- Guard under the outer edge of a mower's cutting disc. It keeps toes and fingers from the blades and lets grass in.
- Datum: the disc's axis at blade height, Y outward, X forward, Z up.
- Blades sweep a radius of 102.3 mm. Their screw heads reach down to Z -3.
- It hangs on two posts at X ±44, Y 105.5, which end at Z -6 and take 4.2 mm screws from below.
- The motor guard above has its underside at Z 25.
- The chassis wall stands at Y 120, and slants inward in front from (62, 120) to (132, -33).
- The side must stay closed under the chassis at the lowest cut. There the rail under the chassis' side reaches down to Z 17.5 at the left cutter and Z 20.5 at the right.
- Stones and kerbs press from below, up to about 60 N, when that side of the mower lifts.
- Hands reach it when blades are changed.
- 60,000 a year.

The guard must be thin, since every millimetre under the blades comes off the ground clearance, and stiff enough not to touch them. A 2 mm S355 stamping is a compromise between the two, and tines, slots and holes come from one die.

The plate lies 3 mm under the blade screws. Slots of 6 mm part the tines and let grass stand up. Every tine turns up square past the blades with a 3 mm inside radius. The closest comes to 105.1 mm from the axis, 2.8 outside the sweep. A wall along the outer edge also turns up, to Z 22.5, so side and guard close together and rise with the disc.

Tumbling takes off the burrs that hands would meet, and powder coating keeps out rust.

The longest tines are the weak point. They are 7 mm wide. If their slots ended at X ±26, like the outer ones, they would be 48 mm long, and 60 N at a tip would make 60 × 48 / (7 × 2² / 6) = 617 MPa, against 355 for S355. Such a tine yields from 35 N and folds up toward the blades at about 52 N, short of the 60 N asked. So the inner slots (Y 78.5 to 84.5) end at X ±52. That leaves 60 × 22 / 4.67 = 283 MPa in the tine, and 196 MPa where the joined tines, 22 mm wide, meet the plate. The blades reach X ±62 over the middle of these slots, so they still cut the grass that stands in the last 10 mm.

At the longest tines' tips I estimate 0.4 mm of bending per 10 N, 0.14 of it in the tines themselves, so 60 N takes 2.4 of the 6 mm under the blades there; the screw heads, with their 3 mm gap, pass only within X ±34. It needs a trial, and perhaps a formed bead in the plate.

The model, in CadQuery:

```python
"""Comb. The slotted steel guard round a disc's outer edge: its tines and its outer wall close the gap under the chassis at the lowest cut. Z 0 is the plate's underside, 8 mm below blade height."""

import cadquery as cq

COMB_POST = (44, 105.5)
COMB_HOLE = (28, 106.5)
COMB_T, COMB_R, COMB_TIP = 2, 3, 25.5  # every edge turns up past the blades, outside their circle
COMB_TINES = [(71.5, 78.5, 74), (84.5, 93.5, 62), (99.5, 112.5, 52)]  # from y, to y, and the x at which it turns up
COMB_ROOTS, COMB_WINDOW, COMB_WALL = (52, 26), 15, 47  # half lengths: to the inner and outer slots, of the middle window, of the outer wall. The inner slots are short, so that the longest tines bear 60 N
BIG = (4.2, 3.4, 4.6, 9)
SIDES = (1, -1)  # front, rear


def comb_posts():
    return [(s * COMB_POST[0], COMB_POST[1]) for s in SIDES]


def comb_slots():
    """The gaps between the tines, as (from y, to y)."""
    return [(a[1], b[0]) for a, b in zip(COMB_TINES, COMB_TINES[1:])]


def comb_plate():
    """The comb's outline, with each tine ending at the x where it turns up."""
    corners = []
    for (y0, y1, x), inner, outer in zip(COMB_TINES, (0, *COMB_ROOTS), (*COMB_ROOTS, 0)):  # the slots on a tine's two sides; the first and last corners are dropped
        corners += [(inner, y0), (x, y0), (x, y1), (outer, y1)]
    edge = COMB_TINES[-1][1]
    right = corners[1:-1] + [(COMB_WALL + COMB_T, edge), (COMB_WALL + COMB_T, edge - COMB_T / 2), (COMB_WALL, edge - COMB_T / 2), (COMB_WALL, edge)]
    return right + [(-x, y) for x, y in right[::-1]]


def at_slot_end(e):
    """Whether an upright edge is a corner of the window or of a slot's root."""
    c = e.Center()
    ends = zip((COMB_WINDOW, *COMB_ROOTS), (comb_slots()[0], *comb_slots()))
    return any(abs(abs(c.x) - x) < 0.1 and y0 - 0.1 < c.y < y1 + 0.1 for x, (y0, y1) in ends)


def turned_up(width):
    """A strip from the origin along X, lying on z = 0, with its end bent upright."""
    return (
        cq.Workplane("XZ")
        .hLine(1)
        .tangentArcPoint((COMB_R + COMB_T, COMB_R + COMB_T))
        .vLine(COMB_TIP)
        .hLine(-COMB_T)
        .vLine(-COMB_TIP)
        .tangentArcPoint((-COMB_R, -COMB_R))
        .hLine(-1)
        .close()
        .extrude(width / 2, both=True)
    )


edge = COMB_TINES[-1][1]
y0, y1 = comb_slots()[0]
window = cq.Workplane("XY").center(0, (y0 + y1) / 2).rect(2 * COMB_WINDOW, y1 - y0).extrude(COMB_T)

comb = (
    cq.Workplane("XY")
    .polyline(comb_plate())
    .close()
    .extrude(COMB_T)
    .cut(window)
    .edges("|Z")
    .filter(at_slot_end)
    .fillet(2.5)
    .faces(">Z")
    .workplane(origin=(0, 0, 0))
    .pushPoints(comb_posts())
    .hole(BIG[2])
    .faces(">Z")
    .workplane(origin=(0, 0, 0))
    .pushPoints([(s * COMB_HOLE[0], COMB_HOLE[1]) for s in SIDES])
    .hole(3)
)

for y0, y1, x in COMB_TINES:
    for s in SIDES:
        tip = turned_up(y1 - y0).rotate((0, 0, 0), (0, 0, 1), 90 - s * 90)
        comb = comb.union(tip.translate((s * (x - 1), (y0 + y1) / 2, 0)))

wall = turned_up(2 * COMB_WALL).rotate((0, 0, 0), (0, 0, 1), 90)
result = comb.union(wall.translate((0, edge - 1, 0)))
```
